- Holds a 9-pin D-sub socket beside a small motor and covers its solder joints; people pull plugs out of it.
- Datum: middle of the underside, which stands on a plate; x outward from the motor, mm.
- Plate: M3 threads 13.5 either side of the datum, across x, 6.5 deep. Eight thin wires arrive, four through the plate and four from the motor. The plate's wire hole is 3.4 wide, at x 0.3, y 9.1; the motor's wires leave its side at y -5, 27.5 high.
- Motor: 35 wide, 33 high, its side at x -6.2.
- D-sub: upright, facing outward, middle 16.5 high. Flange 30.8 x 12.5 x 0.8; body behind it 19.2 x 10.7; solder cups end 6 behind the flange. Two 4-40 posts, 25 apart, have 4.75 of thread.
- Room: flange no further out than x 13.
- 24 V only. 60 a year.

Plug forces go into the posts' threads, so the outer wall is 4 thick: the posts enter 4.75 - 0.8 = 3.95 of it. I mill the housing from 6061-T6 and anodise it.

It is 12.2 deep, which leaves 6.3 between the solder cups and the motor's side for the wires to bend. Width and height, 35 and 33, match the motor. The hollow is 21.6 wide and open toward the motor and the plate, so one pocket is milled from the open side and all wires enter without holes in the walls. The roof is 1.5.

The window is 19.6 x 11.2, at least 0.2 clear of the socket's body all round; the flange covers its edge. Corners of 2.2 radius suit the cutter.

Two M3 x 35 screws run down through the side walls, sunk 3.1, and enter the plate by 5.1. The hollow stays 1.0 clear of their 3.4 holes, but their sinks, 6 wide, would break into its upper corners by 0.2 if these had the window's 2.2 radius. These two corners therefore have 4 radius, which leaves 0.4 of wall.

The model, in CadQuery:

```python
"""Connector housing."""

import cadquery as cq

M3_CLEAR = 3.4
UNC4_D = 2.84
M3_SINK = (6, 3.1)
MOTOR_W = 35
MOTOR_L = 33
HOUSING_W = 12.2
HOUSING_CORNER = 1
HOUSING_PITCH = 27
HOUSING_WALL = 4
HOUSING_ROOF = 1.5
HOLLOW_W = 21.6
HOLLOW_R = 4  # keeps the upper corners clear of the screws' sinks
WINDOW = (11.2, 19.6)
WINDOW_R = 2.2
POST_PITCH = 25

hollow = (
    cq.Workplane("YZ", origin=(HOUSING_W / 2 - HOUSING_WALL, 0, 0))
    .placeSketch(
        cq.Sketch()
        .rect(HOLLOW_W, 2 * (MOTOR_L - HOUSING_ROOF))
        .vertices()
        .fillet(HOLLOW_R)
    )
    .extrude(-HOUSING_W)
)

window = (
    cq.Workplane("YZ", origin=(0, 0, MOTOR_L / 2))
    .placeSketch(cq.Sketch().rect(*WINDOW).vertices().fillet(WINDOW_R))
    .extrude(HOUSING_W)
)

posts = (
    cq.Workplane("YZ", origin=(0, 0, MOTOR_L / 2))
    .pushPoints([(0, -POST_PITCH / 2), (0, POST_PITCH / 2)])
    .circle(UNC4_D / 2)
    .extrude(HOUSING_W)
)

housing = (
    cq.Workplane("XY")
    .box(HOUSING_W, MOTOR_W, MOTOR_L, centered=(True, True, False))
    .edges("|Z and >X")
    .chamfer(HOUSING_CORNER)
    .cut(hollow)
    .cut(window)
    .cut(posts)
)

result = (
    housing.faces(">Z")
    .workplane(origin=(0, 0, MOTOR_L))
    .pushPoints([(0, -HOUSING_PITCH / 2), (0, HOUSING_PITCH / 2)])
    .cboreHole(M3_CLEAR, *M3_SINK)
)
```
